A drone carries a battery on each flank, and this part seats one of them. Origin under the middle of the pack, x to the nose, mm.

The pack is 191 x 61 x 72 and weighs 1.63 kg; lengths from 186 to 196 must fit. It lies on 1.5 of foam, with its tail end at x = -95.5. A soft foam block, 40 x 24 and 20 thick, presses on its nose end, and is 14 thick when fitted to a 191 pack. Two straps, 22 wide and 1.2 thick, go round pack and tray at x = ±32.

The frame plate is 10.3 below the origin, with M3 threads at (±62, ±8). The canopy wall stands 37 to one side. Its screws at x = ±80, 16.7 above the origin, must be reached by a key across the empty tray.

A hard landing presses the pack down with 240 N. Rain, gloves, quick changes. 300 a year.

The shape has a hollow stop, slots and raised feet, and at 300 a year I'd rather print it in PA12 than pay for a mould. Nylon also stands knocks from the pack.

The pocket is 64.4 mm wide: the pack, a strap on each side and 1 mm of play. Outside it measures 67.2 mm, which clears the canopy by 3.4 mm. The side walls end 11 mm above the pack's underside, so a key passes over them to the canopy's screws.

At the tail a 12 mm lip locates the pack, with a sloped lead-in above it for gloved hands. At the nose a hollow stop, 33 mm high between side cheeks that rise to 38 mm, backs the soft foam, which takes up the difference in pack length.

The floor is 1.6 mm thick with windows to save weight. Two broad feet under the screw positions carry the landing load to the plate. The screw heads sink into them, below the pack.

The part in build123d (millimetres):

```python
"""Battery tray."""

from build123d import *

DOWN = (Align.CENTER, Align.CENTER, Align.MAX)
M3_CLEAR = 3.4
ARM_Z = 390
CLAMP_H = 20.5
PLATE_T = 1.2
DECK_Z = ARM_Z + CLAMP_H
DECK_TOP = DECK_Z + PLATE_T
BATTERY = (191, 61, 72)
BATTERY_Z = 422
PAD_T, TRAY_FLOOR, TRAY_WALL, TRAY_SIDE, TRAY_STOP = 1.5, 1.6, 1.4, 14, (122, 38)
TRAY_LIP, TRAY_RAMP = 12, 5  # the rear wall, and the lead-in on top of it
END_PAD_FITTED = 14
TRAY_FEET = [(sx * 62, sy * 8) for sx in (1, -1) for sy in (1, -1)]
STRAP_X, STRAP_W, STRAP_T = 32, 22, 1.2


def corners(x, y):
    return [(x, y), (-x, y), (-x, -y), (x, -y)]


def outline(points, plane=Plane.XY):
    """A face through corners (x, y) or (x, y, radius)."""
    with BuildSketch() as sketch:
        Polygon(*[p[:2] for p in points], align=None)
        for x, y, radius in (p for p in points if len(p) > 2):
            fillet(sketch.vertices().sort_by_distance((x, y, 0))[0], radius)
    face = sketch.face()
    return plane * (face if face.normal_at().Z > 0 else -face)


TRAY_Z = -PAD_T - TRAY_FLOOR
TRAY_DROP = BATTERY_Z - DECK_TOP

end, inner = BATTERY[0] / 2, BATTERY[1] + 2 * STRAP_T + 1
outer, (stop_x, stop_z), front, side = inner + 2 * TRAY_WALL, TRAY_STOP, end + END_PAD_FITTED, TRAY_Z + TRAY_SIDE
with BuildPart() as tray:
    back, mouth = -end - TRAY_WALL, TRAY_LIP + 1.5 * TRAY_RAMP
    extrude(outline([(back, TRAY_Z), (stop_x, TRAY_Z, 5), (stop_x, stop_z - 10, 10), (end, stop_z), (end - 10, side), (back + 10, side),
                     (back, mouth), (back - TRAY_RAMP, mouth), (back, TRAY_LIP - 1)], Plane.XZ), outer / 2, both=True)
    pocket = [(-end, -PAD_T), (front, -PAD_T), (front, stop_z), (-end - TRAY_RAMP, stop_z), (-end - TRAY_RAMP, mouth), (-end, TRAY_LIP)]
    hollow = [(front + TRAY_WALL, TRAY_Z - 1), (stop_x - 5, TRAY_Z - 1), (stop_x - TRAY_WALL, TRAY_Z + 5), (stop_x - TRAY_WALL, stop_z - 16), (front + TRAY_WALL, stop_z - 8)]
    for room in (pocket, hollow):
        extrude(outline(room, Plane.XZ), inner / 2, both=True, mode=Mode.SUBTRACT)
    with BuildSketch(Plane.XY.offset(-PAD_T)):  # feet
        with Locations(*[(x, 0) for x, y in TRAY_FEET if y > 0]):
            Rectangle(2, BATTERY[1] - 8)
            SlotOverall(2 * TRAY_FEET[0][1] + 10, 10, rotation=90)
    extrude(amount=PAD_T - TRAY_DROP)
    with Locations(*[(x, y, -PAD_T) for x, y in TRAY_FEET]):
        Cylinder(3.3, TRAY_DROP - PAD_T - 3, align=DOWN, mode=Mode.SUBTRACT)
        Cylinder(M3_CLEAR / 2, TRAY_DROP, align=DOWN, mode=Mode.SUBTRACT)
    with BuildSketch(Plane.XY.offset(-PAD_T)):  # strap slots and windows
        with Locations(*corners(STRAP_X, (inner + BATTERY[1]) / 4 - 0.25)):
            Rectangle(STRAP_W + 2, (inner - BATTERY[1]) / 2 + 0.5)
        with Locations((0, 0), (81, 0), (-81, 0)):
            RectangleRounded(20, 42, 6)
    extrude(amount=-TRAY_FLOOR, mode=Mode.SUBTRACT)

result = tray.part
```
